Hardened 2 mm gear pins end in glass-filled nylon housings, and the nylon can't take their highest load directly. Please design the insert that goes between; each servo uses three, so 60,000 a year.

Datum is the housing face. The seat behind it is bored to 5.56 mm and is 1.65 mm deep at the shallowest. The pin reaches at least 1.5 mm past the face. The worst pin end presses sideways with 300 N when the servo stalls.

A steel gear turns on the pin right in front of the face and rubs on whatever is there, in grease. You may stand up to 0.2 mm proud, over a circle of 7 mm; that leaves the gears 0.1 mm of end play. In two of the three places the pin is found blind as the cover closes, so it must be easy to enter.

Bare nylon under the pin would see about 300 / (2 × 1.5) = 100 MPa. A 5.6 mm shank, 1.6 mm long, bears on 1.4 mm beside its chamfer and spreads the same force to 300 / (5.6 × 1.4) = 38 MPa, which the housing can hold.

Brass suits both jobs: it bears the pin, and it runs against a steel gear in grease. It also turns fast from rod, which matters at 60,000 a year.

The shank is knurled and 0.04 mm larger than its seat, with a 0.2 mm chamfer to start the press. It is just shorter than the seat is deep, so the flange always lands on the housing face. That flange, 6.4 mm across and 0.2 mm thick, is the thrust face for the gear.

The pin enters through a 90° countersink, 2.6 mm wide at the mouth, cut in the same holding as the bore.

The model, in build123d:

```python
"""Pin bush. Origin: under the flange; the shank points to +z. Its knurl is not drawn"""

from build123d import *

LEAD_IN = 0.3
PIN_D = 2
BUSH_D = 5.6
BUSH_L = 1.6
BUSH_FLANGE_D = 6.4
BUSH_FLANGE_T = 0.2
BUSH_CHAMFER = 0.2
UP = (Align.CENTER, Align.CENTER, Align.MIN)
DOWN = (Align.CENTER, Align.CENTER, Align.MAX)

with BuildPart() as bush:
    Cylinder(BUSH_D / 2, BUSH_L, align=UP)
    chamfer(bush.edges().sort_by(Axis.Z)[-1], BUSH_CHAMFER)
    Cylinder(BUSH_FLANGE_D / 2, BUSH_FLANGE_T, align=DOWN)
    with Locations(Plane(origin=(0, 0, -BUSH_FLANGE_T), z_dir=(0, 0, -1))):
        CounterSinkHole(PIN_D / 2, PIN_D / 2 + LEAD_IN, counter_sink_angle=90)

result = bush.part
```
